- Swings a robot hand's thumb across the palm, from -45 to 33 degrees, and carries the thumb's next joint.
- Datum: middle of the swing axis, which is z; x points to the thumb; mm.
- Palm: lugs 32.6 apart, with two 4x8x3 bearings whose inner faces are at z ±16.3. On the palm side there is room to a radius of 9.6.
- Thumb link: tongue 11.4 thick, radius 8, on two 4x8x3 bearings with inner faces 6 from its middle. Its axis passes x 19, lies along y and leans 17 degrees toward -z. Seen along that axis, the link swings from 23 to 96 degrees off z, toward x. Beyond its tongue it is 18.2 wide in the plane of that swing.
- Cords, 0.4 mm: two at z ±12.5 drive this part. Six more at z ±1.7, ±5.1 and ±8.5 pass on to the thumb and must not feel the swing; two 2x30 steel pins are supplied for that. Seen from this part, the six leave for the palm at 172 degrees from x toward y when it stands at -45, and at 250 when it stands at 33.
- Each cord pulls 44 N steadily, 192 N at most.
- Knocks must not break it. Dry rooms, 100 a year.

Six cords have to pass the swing axis without changing length, so they go through a slit on the axis itself, between the two pins set 1 mm apart. Walls back the pins where the cords press on them.

The body round that slit is a drum, 32 mm long and 8 mm in radius, which clears the palm by 1.6 mm. Its two driving cords lie in grooves 0.8 mm deep and pull at a radius of 7.4 mm. Each ends in a knot pocket in the body beside the drum.

Stubs of 6 mm on the drum's ends take the palm's bearings. Stubs of 4 mm, to fit 4x8x3 bearings, would be too weak: with one cord of each pair at 192 N, four cords pull 768 N, and when all four lie on one side of the middle, the stub on that side takes 534 N, which, 1.5 mm from its root, would bend it with 124 MPa, where PLA breaks at 50 to 60. At 6 mm the stress is 37 MPa. I therefore ask the palm's designer for two 6x10x3 bearings, with their inner faces still at z ±16.3, in seats 2 mm wider and lugs 1 mm larger in radius. Pockets for 30 mm pins would leave only 0.9 mm of plastic behind each stub, so they are made for 24 mm pins, which leaves 3.9 mm; the pins still reach 2.4 mm past each end of the slit. I ask for 2x24 pins to be supplied; the 2x30 ones, ground to length, serve too. At the thumb end a fork holds the next link's bearings in open seats with a 7.7 mm mouth. The cords pull the link home, and a knock should pop it out before the plastic breaks.

The compound angles would need many set-ups on a mill. I print it solid in PLA, lying down, so that the layers run along both stubs and fork.

CAD program (build123d, mm):

```python
"""Thumb base."""

import math
from functools import cache
from build123d import *

PLAY = 0.3  # between printed faces that pass each other
SEAT = 0.04  # a printed snap seat over the steel part that it holds
PRESS = 0.04  # interference in printed plastic: 0.7% strain on 6 mm. It takes up play; a shoulder or floor each way holds the part
BARB, WRIST_BARB = 0.15, 0.25  # each of the two lips of a snap seat; the cords' pull keeps a joint home
ANCHOR_HOLE, KNOT_HOLE = 1, 2.8  # in the links each cord ends in a stopper knot with a second tied round it, 2.2 across; it bears on 3 mm2, with 15 MPa at a steady 44 N
SMALL_BEARING, WRIST_BEARING = (4, 8, 3), (8, 13, 4)  # MR84ZZ and MR138ZZ: bore, outside, width
THUMB_BEARING = (6, 10, 3)  # MR106ZZ, in the palm's lugs: the cords' peak pull would break 4 mm stubs
DIGIT_W = 18.2
SPREAD_TONGUE = 11.4
STUB_ROOT = 0.15  # a stub's root fills the chamfer of its bearing's bore
SPREAD_R = 8
GROOVE = 0.8
THUMB_SPREAD_RANGE = (-18, 55)
PIN_D, PIN_GAP, PIN_BACKING = 2, 1, 0.5  # a wall backs each pin from end to end, to so far past its middle
THUMB_PIN = 24  # its pockets end 3.9 short of the drum's ends, to back the stubs
DRUM_R = 8
DRUM_L = 32
THUMB_OFFSET, THUMB_RISE, THUMB_SKEW = 19, 41, -17  # spread axis: from the drum's; zero direction from z; its twist about x
THUMB_ENTRIES = [(255, -12.5, 204), *[(232, z, 232) for z in (-8.5, -5.1, -1.7, 1.7, 5.1, 8.5)], (215, 12.5, 266)]  # angle, z and heading of the cords' way into the palm
THUMB_BASE = [(0, -15.9, 15.9, -6, 7.4, 3), (6, -15.9, 15.6, -9, 12, 5), (12, -14.5, 13.5, -11, 15, 6), (18, -11.5, 11, -12, 16, 6.5), (23, -8.4, 9.4, -12, 15, 6), (27.5, -3, 6, -11.4, 12.5, 3.5)]
SWING = Plane((0, 0, 0), x_dir=(0, 0, 1), z_dir=(0, 1, 0))  # a spread joint
THUMB_ROOT = Pos(X=THUMB_OFFSET) * Rot(X=THUMB_SKEW) * Rot(Y=THUMB_RISE)


def polar(r, degrees):
    return r * math.cos(math.radians(degrees)), r * math.sin(math.radians(degrees))


def section(plane, x0, x1, y0, y1, corner, roundness=1.0):
    """A rectangle whose corners are facets, arcs or in between."""
    inset = corner * (0.5 - 0.207 * roundness)
    corners = [((x1, y1 - corner), (x1 - inset, y1 - inset), (x1 - corner, y1)), ((x0 + corner, y1), (x0 + inset, y1 - inset), (x0, y1 - corner)),
               ((x0, y0 + corner), (x0 + inset, y0 + inset), (x0 + corner, y0)), ((x1 - corner, y0), (x1 - inset, y0 + inset), (x1, y0 + corner))]
    edges = []
    for k, arc in enumerate(corners):
        edges += [Edge.make_three_point_arc(*arc), Edge.make_line(arc[2], corners[(k + 1) % 4][0])]
    return plane * Wire(edges)


@cache
def thumb_base_form():
    return Solid.make_loft([section(Plane.YZ.offset(x), y0, y1, z0, z1, corner) for x, z0, z1, y0, y1, corner in THUMB_BASE])


def slab(face, plane, a, b, mode=Mode.ADD):
    """Extrudes a sketch, laid on the plane, from a to b along the plane's normal."""
    extrude(plane.offset(a) * face, b - a, dir=plane.z_dir, mode=mode)


def outline(*points):
    return Face(Wire.make_polygon(points))


def disc(r, x=0.0, y=0.0):
    return Face(Wire.make_circle(r, Plane((x, y, 0))))


def patch(x0, x1, y0, y1):
    return outline((x0, y0), (x1, y0), (x1, y1), (x0, y1))


def sector(r, a, b):
    arc = Edge.make_three_point_arc(polar(r, a), polar(r, (a + b) / 2), polar(r, b))
    return Face(Wire([Edge.make_line((0, 0), polar(r, a)), arc, Edge.make_line(polar(r, b), (0, 0))]))


def rod(a, b, d, mode=Mode.SUBTRACT):
    line = Vector(b) - Vector(a)
    add(Solid.make_cylinder(d / 2, line.length, Plane(a, z_dir=line)), mode=mode)


def turned(profile, place=Location(), mode=Mode.ADD):
    """Revolves a profile of (r, z) about the place's z."""
    add(place * Solid.revolve(Plane.XZ * outline(*profile), 360, Axis.Z), mode=mode)


def stubs(joint, half, bearing=SMALL_BEARING):
    """A shoulder and a chamfered journal on each face of a tongue."""
    r, face, end = (bearing[0] + PRESS) / 2, half + PLAY, half + PLAY + bearing[2]
    for side in (0, 180):
        turned([(0, half - 0.4), (r + 0.6, half - 0.4), (r + 0.6, face), (r + STUB_ROOT, face), (r, face + STUB_ROOT), (r, end - 0.4), (r - 0.3, end - 0.1), (0, end - 0.1)], joint.location * Rot(X=side))


def snap_seat(d, reach, flare=None):
    """A round seat that opens along x between two lips, with a lead-in. flare: where its mouth widens again."""
    r, lip = (d + SEAT) / 2, d / 2 - (WRIST_BARB if d == WRIST_BEARING[1] else BARB)
    x = math.sqrt(r * r - lip * lip)
    mouth = [(x, lip), (x + 0.3, lip), (x + 2, r + 0.1)]
    mouth += [(flare, r + 0.1), (flare + 1.8, r + 1.6), (reach, r + 1.6)] if flare else [(reach, r + 0.1)]
    mouth += [(u, -v) for u, v in mouth[::-1]]
    return Face(Wire([Edge.make_three_point_arc((x, -lip), (-r, 0), (x, lip)), *[Edge.make_line(a, b) for a, b in zip(mouth, mouth[1:])]]))


def seats(joint, half, bearing=SMALL_BEARING, reach=14, flare=None):
    """The two bearing seats in a fork whose tongue is 2 x half thick."""
    inner, floor = half + PLAY - 0.1, half + PLAY + bearing[2] + 0.1
    for side in (-1, 1):
        slab(snap_seat(bearing[1], reach, flare), joint, *sorted((side * inner, side * floor)), Mode.SUBTRACT)
        slab(disc(bearing[0] / 2 + 1), joint, *sorted((side * floor, side * (floor + PLAY))), Mode.SUBTRACT)  # clears the inner ring


def guide_pins(joint, length, d=PIN_D):
    """Two pins astride a joint's axis; they snap in from behind, and the cords between them press them home."""
    for side in (-1, 1):
        slab(Pos(Y=side * (d + PIN_GAP) / 2) * Rot(Z=180) * snap_seat(d, 12), joint, -length / 2 - 0.1, length / 2 + 0.1, Mode.SUBTRACT)


def cord_window(fan, throat):
    """Where cords pass a pair of guide pins: a throat between the pins, and a fan behind them. The walls that the cords press the pins on stay whole."""
    side = (PIN_D + PIN_GAP) / 2
    return patch(-2.6, throat, 0.4 - side, side - 0.4) + (fan + disc(3.2)) - [patch(-PIN_BACKING, 12, *sorted((way * (side - 0.4), way * 12))) for way in (-1, 1)]


def groove(joint, wrap, z, up_to, width=1.0):
    """A cord's way round a tongue, open as far as up_to along the link."""
    slab(patch(-14, up_to, -14, 14) - disc(wrap), joint, z - width / 2, z + width / 2, Mode.SUBTRACT)


def swept(limits, width, start):
    """What a strip covers that begins so far from a spread axis and swings through its range."""
    low, high = limits
    return Rot(Z=low) * patch(start, 40, -width, width) + sector(40, low, high) + Rot(Z=high) * patch(start, 40, -width, width)


fork, half = Plane(THUMB_ROOT * SWING.location), SPREAD_TONGUE / 2 + PLAY
with BuildPart() as base:
    add(thumb_base_form())
    Cylinder(DRUM_R, DRUM_L)
    slab(swept(THUMB_SPREAD_RANGE, DIGIT_W / 2 + PLAY, 4.6) - disc(SPREAD_R), fork, -22, 22, Mode.SUBTRACT)
    slab(disc(SPREAD_R - 0.1), fork, -half - 5, half + 5)
    slab(swept(THUMB_SPREAD_RANGE, SPREAD_R + 0.6, 0) + disc(SPREAD_R + 1), fork, -half, half, Mode.SUBTRACT)
    seats(fork, SPREAD_TONGUE / 2)
    stubs(Plane.XY, DRUM_L / 2, THUMB_BEARING)
    guide_pins(Plane.XY, THUMB_PIN)
    slab(cord_window(sector(12, 168, 262), 2.4) + outline((0, -0.8), (THUMB_OFFSET - 3, -3.6), (THUMB_OFFSET - 3, 3.6), (0, 0.8)), Plane.XY, -9.6, 9.6, Mode.SUBTRACT)  # slit for the thumb's six cords
    for side, (_, z, _) in zip((-1, 1), (THUMB_ENTRIES[0], THUMB_ENTRIES[-1])):
        groove(Plane.XY, DRUM_R - GROOVE, z, 5)
        rod((4, side * 5.6, z), (8, side * 4.4, z), ANCHOR_HOLE)
        rod((8, side * 4.4, z - side * 1.4), (8, side * 4.4, z + side * 6), KNOT_HOLE)

result = base.part
```
